If a load stays on the bypass resistor of our breaker, the resistor's heat must reach a bimetal blade that trips the pole. This part leads the heat, carries the blade and passes it the resistor's current, about 380 A for 30 ms.

Measure up from the lower end of the resistor's ceramic shells, ahead from their flat front face, and left from their centre plane.

- Shells: 24 mm high, up to 160 °C (estimated).
- Resistor wire: 1.4 mm, comes forward 2.95 mm left and 22.6 mm up, and ends 1.9 mm ahead.
- Blade: 0.4 to 3.9 mm left, from 5.9 mm below to 23.6 mm up, its back face 2.1 mm ahead. Only its top 5 mm may be held.
- Case wall: 5.7 mm left. Two ribs on it, 1.5 mm deep, retain the part: 1.55 mm ahead at 1.1 to 4.6 mm up, and 2.15 mm ahead at 19 to 22.5 mm up.

Yearly need: 180,000.

Heat and current take the same path here, so I use copper. A strip of 5.2 by 1.5 mm drops about 5 K per watt over 15 mm (0.015 m / (380 W/mK × 7.8 mm²)); steel would drop some seven times as much. It is stamped in a progressive die.

The lower 15 mm lies flat on the shell and collects heat. The strip then steps forward by 0.6 mm to meet the blade, which is brazed to it over its top 5 mm. Below the step the blade stands 0.6 mm clear. If it lay on the copper all the way, the current would pass it by.

The blade needs 3.5 mm of the width. The other 1.7 mm lies to its left, where the two case ribs can bear on the strip.

A 1.5 mm hole takes the resistor's wire under the blade. It sits 3 mm from the bend, so bending does not distort it. The bends have an inside radius of one thickness.

The part in FreeCAD (millimetres):

```python
"""Heat strap. Carries the bypass bimetal and warms it, so that a load left on the resistor trips the pole.

x runs to the right, y to the back and z up. The resistor shells have their centre plane at x = 7.2,
their front face at y = -33.4 and their lower end at z = 68.4.
"""

import math
import FreeCAD as App
import Part
from FreeCAD import Vector

WALL = 1.5
PLAY = 0.1
BIMETAL_U = 35.5
BYPASS_BIMETAL_X = (3.3, 6.8)
CHAMBER_X = (WALL + PLAY, BYPASS_BIMETAL_X[1])
RESISTOR_X, RESISTOR_U, RESISTOR_Z, RESISTOR_WIRE, RESISTOR_PITCH, RESISTOR_BENDS = 7.2, 18, 69.4, 1.4, 1.6, 27
FORMER_T = 4.4
JACKET = (10, 30.8)
STRAP_T, STRAP_U = 1.5, RESISTOR_U + JACKET[1] / 2
STRAP = [(STRAP_U + STRAP_T / 2, 69), (STRAP_U + STRAP_T / 2, 84.4), (BIMETAL_U - STRAP_T / 2, 86.9), (BIMETAL_U - STRAP_T / 2, 93.6)]
RESISTOR_R = (FORMER_T + RESISTOR_WIRE + PLAY) / 2
RESISTOR_TOP = RESISTOR_BENDS * RESISTOR_PITCH / 2


def fillet_bends(shape, radius, corners, width):
    """Round the edges that run along x from the given corners."""
    centres = [corner + Vector(width / 2, 0, 0) for corner in corners]
    edges = [e for e in shape.Edges if any(e.CenterOfMass.distanceToPoint(c) < 1e-4 for c in centres)]
    return shape.makeFillet(radius, edges)


# (u, z), drawn along x; u runs along -y
width = CHAMBER_X[1] - CHAMBER_X[0]
middle = [Vector(CHAMBER_X[0], -u, z) for u, z in STRAP]
lean = math.atan2(STRAP[2][0] - STRAP[1][0], STRAP[2][1] - STRAP[1][1])
square = Vector(0, -STRAP_T / 2, 0)
mitre = Vector(0, -STRAP_T / 2, -STRAP_T / 2 * math.tan(lean / 2))
offsets = [square, mitre, mitre, square]
front = [p + o for p, o in zip(middle, offsets)]
back = [p - o for p, o in zip(middle, offsets)]

profile = Part.Face(Part.makePolygon(front + back[::-1] + front[:1]))
strap = profile.extrude(Vector(width, 0, 0))
strap = fillet_bends(strap, STRAP_T, [front[1], back[2]], width)  # inside of the bends
strap = fillet_bends(strap, 2 * STRAP_T, [back[1], front[2]], width)  # outside of the bends

# (x, z), drawn along u
hole = Part.makeCylinder(
    (RESISTOR_WIRE + PLAY) / 2,
    BIMETAL_U - STRAP_U,
    Vector(RESISTOR_X - RESISTOR_R, -STRAP_U, RESISTOR_Z + RESISTOR_TOP),
    Vector(0, -1, 0),
)

result = strap.cut(hole)
Part.show(result)
```
